On each end of a servo motor's stator core sits an insulator that carries the coils' end turns; a motor uses two, so 6,000 are made a year. Taken from the shaft's axis and the core's end face, the core has a 68 mm bore and twelve teeth 9.5 mm wide, with slots that are 3 mm wide at the mouth, widen behind the tooth tips from 35.2 to 36.6 mm out and end 55 mm out, and three radial slots of 3 by 3.8 mm on a 114 mm circle, 120 degrees apart on tooth centres; folded slot liners stand 5 mm out of the core, and each tooth gets 24 turns of two 1.12 mm wires, piled up to 7 mm high and in places tied down with 2 mm tape. It must fit a 120 mm body bore, let a 66.6 mm rotor pass, and stand winding tension, impregnating resin and 150 °C.

Heat, resin and thin walls point to PPS with 40% glass, injection moulded and parted at the flat back.

A 2.5 mm flange, 118 mm outside and 69 mm inside, covers the core's end. On each tooth stands a saddle 9 mm high, so the wire crosses 4 mm beyond the liner's end and bends over a 3.5 mm radius. Between saddles the slots are open, 0.1 mm a side wider than the core's. A lip inside and a 116 mm collar outside, both 14.5 mm high, keep all but the outermost turns from sliding into the rotor's way or against the body.

The saddles are hollow from behind, which keeps their sides near 1.8 mm. Their ends, where they meet the lip and the collar, are 3.2 to 3.5 mm thick and set the cooling time. A radial groove in the top of each passes the lacing tape under the wire.

Three 2.9 mm pegs run between the flanks of the core's slots. Their spacing is symmetrical, so one moulding fits both ends.

The part in FreeCAD (millimetres):

```python
"""Winding former."""

import math
import FreeCAD as App
import Part
from FreeCAD import Vector

STATOR_BORE = 68
SLOTS = 12
TOOTH_W = 9.5
SLOT_MOUTH, TIP_END, SHOE_END, SLOT_BOTTOM, SLOT_CORNER = 3, 35.2, 36.6, 55, 1
HALF_SLOT = 180 / SLOTS
PEGS, PEG_CIRCLE, PEG_D, PEG_L = 3, 114, 2.9, 3
SLOT_PLAY = 0.1
FORMER_T, FORMER_D, FORMER_BORE, FORMER_WALL, COLLAR_D, COLLAR_H, LIP_R = 2.5, 118, 69, 1.8, 116, 12, 35.7
FORMER_FILLET, SADDLE_H, SADDLE_R, LACE_GROOVE = 0.6, 9, 3.5, (2.6, 1)


def polar(radius, angle):
    return radius * math.cos(math.radians(angle)), radius * math.sin(math.radians(angle))


def mirrored(half):
    """A closed outline from its half above the x axis."""
    return half + [(p[0], -p[1], *p[2:]) for p in reversed(half)]


def corner(before, point, after):
    """Start, middle and end of the arc that rounds a corner (x, y, radius)."""
    at = Vector(*point[:2])
    a, b = ((Vector(*p[:2]) - at).normalize() for p in (before, after))
    half, radius = a.getAngle(b) / 2, point[2]
    return [at + a * (radius / math.tan(half)), at + (a + b).normalize() * (radius / math.sin(half) - radius), at + b * (radius / math.tan(half))]


def outline(points, plane=App.Placement()):
    """A polygon; a third number rounds that corner."""
    runs = [corner(points[k - 1], p, points[(k + 1) % len(points)]) if len(p) > 2 else [Vector(*p)] for k, p in enumerate(points)]
    edges = []
    for k, run in enumerate(runs):
        if (run[0] - runs[k - 1][-1]).Length > 1e-6:
            edges.append(Part.LineSegment(runs[k - 1][-1], run[0]).toShape())
        if len(run) > 1:
            edges.append(Part.Arc(*run).toShape())
    face = Part.Face(Part.Wire(edges))
    face.Placement = plane
    return face


def section(points):
    """Half a section (radius, z) of something round."""
    return outline(points, App.Placement(Vector(), App.Rotation(Vector(1, 0, 0), 90)))


def rounded(width, height, radius, z):
    x, y = width / 2, height / 2
    face = outline([(x, y, radius), (-x, y, radius), (-x, -y, radius), (x, -y, radius)])
    return face.OuterWire.translated(Vector(0, 0, z))


def drafted(width, height, radius, z0, z1, angle, end_radius=0.0):
    """A rounded rectangle at z0, narrowing toward z1 by the draft angle."""
    inset = (z1 - z0) * math.tan(math.radians(angle))
    prism = Part.makeLoft([rounded(width, height, radius, z0),
                           rounded(width - 2 * inset, height - 2 * inset, radius - inset, z1)], True, True)
    if end_radius:
        prism = prism.makeFillet(end_radius, [e for e in prism.Edges if e.CenterOfMass.z > z1 - 0.001])
    return prism


def around(shape, count, start=0.0):
    """Copies of a shape, evenly turned about the z axis."""
    return [shape.rotated(Vector(), Vector(0, 0, 1), start + 360 / count * k) for k in range(count)]


def slot_half_width(radial, inset=0.0):
    """From a slot's middle to the side of the tooth, at that distance along the slot."""
    return radial * math.tan(math.radians(HALF_SLOT)) - (TOOTH_W / 2 + inset) / math.cos(math.radians(HALF_SLOT))


def crossing(a, u, b, v):
    """Where the line through a along u meets the line through b along v."""
    return a + u * ((b - a).cross(v).z / u.cross(v).z)


def slot_wall(inset=0.0, mouth=SLOT_MOUTH / 2):
    """One side of a slot along +x, moved in by inset: from y = mouth under the shoe, and along the tooth to the floor."""
    corners = [Vector(TIP_END, SLOT_MOUTH / 2), *[Vector(x, slot_half_width(x)) for x in (SHOE_END, SLOT_BOTTOM)]]
    under_shoe, flank = ((a + (b - a).normalize().cross(Vector(0, 0, inset)), b - a) for a, b in zip(corners, corners[1:]))
    tip, shoe, floor = crossing(*under_shoe, Vector(0, mouth), Vector(1, 0)), crossing(*under_shoe, *flank), SLOT_BOTTOM - inset
    return [(tip.x, tip.y), (shoe.x, shoe.y), (floor, slot_half_width(floor, inset), SLOT_CORNER - inset)]


def slot_outline(inset=0.0):
    """A slot along +x, open to the bore."""
    mouth = SLOT_MOUTH / 2 - inset
    return mirrored([(STATOR_BORE / 2 - 2, mouth), *slot_wall(inset, mouth)])


PEG_ANGLES = [360 / PEGS * k for k in range(PEGS)]
PEG_PLACES = [polar(PEG_CIRCLE / 2, angle) for angle in PEG_ANGLES]


def make_winding_former():
    top, lean = FORMER_T + COLLAR_H, math.tan(math.radians(1))
    outer, inner = COLLAR_D / 2, COLLAR_D / 2 - FORMER_WALL - lean * COLLAR_H
    foot, length = TOOTH_W / 2 - 2 * SLOT_PLAY, inner - LIP_R
    flank = [(foot, FORMER_T), (foot - lean * (SADDLE_H - FORMER_T), SADDLE_H, SADDLE_R)]

    # a collar outside the winding head
    former = section([(FORMER_BORE / 2, FORMER_T), (inner, FORMER_T, FORMER_FILLET), (inner + lean * COLLAR_H, top), (outer - lean * COLLAR_H, top),
                      (outer, FORMER_T, FORMER_FILLET), (FORMER_D / 2, FORMER_T), (FORMER_D / 2, 0), (FORMER_BORE / 2, 0)])
    former = former.revolve(Vector(0, 0, 0), Vector(0, 0, 1), 360)
    slot = outline(slot_outline(-SLOT_PLAY)).extrude(Vector(0, 0, top))
    former = former.cut(around(slot, SLOTS, HALF_SLOT))

    # on each tooth a hollow saddle, which leads the liners in and carries the wire over their ends, and a lip inside the head
    across = App.Placement(Vector(LIP_R, 0, 0), App.Rotation(Vector(1, 1, 1), 120))
    saddle = outline(flank + [(-p[0], *p[1:]) for p in reversed(flank)], across).extrude(Vector(length + FORMER_WALL / 2, 0, 0))
    saddle = saddle.cut(Part.makeBox(FORMER_D, LACE_GROOVE[0], 2 * LACE_GROOVE[1],
                                     Vector(LIP_R - FORMER_D / 2, -LACE_GROOVE[0] / 2, SADDLE_H - LACE_GROOVE[1])))
    lip = drafted(FORMER_WALL, 2 * foot + SLOT_PLAY, FORMER_FILLET, FORMER_T, top, 1)
    saddle = saddle.fuse(lip.translated(Vector(LIP_R, 0, 0))).removeSplitter()
    former = former.fuse(around(saddle, SLOTS)).removeSplitter()

    hollow = drafted(length - 2 * FORMER_WALL, 2 * (foot - FORMER_WALL), 1.5, 0, SADDLE_H - LACE_GROOVE[1] - FORMER_WALL, 2, 1)
    hollow = hollow.translated(Vector(LIP_R + (length + FORMER_WALL / 2) / 2, 0, 0))
    former = former.cut(around(hollow, SLOTS))

    peg = Part.makeCone(PEG_D / 2, PEG_D / 2 - lean * PEG_L, PEG_L, Vector(0, 0, 0), Vector(0, 0, -1))
    peg = peg.makeFillet(FORMER_FILLET, [e for e in peg.Edges if e.CenterOfMass.z < -PEG_L + 0.001])
    return former.fuse([peg.translated(Vector(x, y, 0)) for x, y in PEG_PLACES]).removeSplitter()


result = make_winding_former()
Part.show(result)
```
